- Spacer post between the two decks of a quadcopter, eight per craft: 120,000 a year.
- The decks' facing surfaces are 28 mm apart.
- An M3 screw enters from each end, on the axis: 6 mm deep from above, and 5 or 7 mm from below.
- Moulded sleeves with a bore of 6.2 mm slide over four of the eight.
- Four of them also anchor an arm bolt from below, which can pull with about 200 N.
- Any post may be fitted either way up.
- Outdoor use, dry, with some handling during repairs.

The 6.2 mm sleeves leave 6 mm as the natural diameter, and that is a standard bar size. Each post is a 28 mm length of 6061-T6 bar, faced, drilled and tapped from each end in a collet.

A 2.5 mm hole runs right through. It is tapped M3 for 9 mm at each end, 2 mm beyond the deepest screw. Both ends are alike, so the post can't be fitted wrongly. The wall outside the thread is 1.5 mm.

The 200 N pull over 7 mm of thread gives about 200 / (π x 3 x 7 / 2) = 6 MPa in shear, which is very little for this alloy. Chamfers of 0.3 mm take off the sharp edges and help the sleeves on. The posts are tumbled, then anodised black against wear and corrosion.

The model, in CadQuery:

```python
"""Standoff."""

import cadquery as cq

STANDOFF_L = 28
M3 = 3
M3_CORE = 2.5
STANDOFF_D, STANDOFF_THREAD, STANDOFF_CHAMFER = 6, 9, 0.3

post = (
    cq.Workplane("XY")
    .circle(STANDOFF_D / 2)
    .extrude(STANDOFF_L)
    .edges("%CIRCLE")
    .chamfer(STANDOFF_CHAMFER)
    .faces(">Z")
    .workplane(origin=(0, 0, STANDOFF_L))
    .hole(M3_CORE)
    .faces(">Z")
    .workplane(origin=(0, 0, STANDOFF_L))
    .hole(M3, STANDOFF_THREAD)
    .faces("<Z")
    .workplane(origin=(0, 0, 0))
    .hole(M3, STANDOFF_THREAD)
)

result = post
```
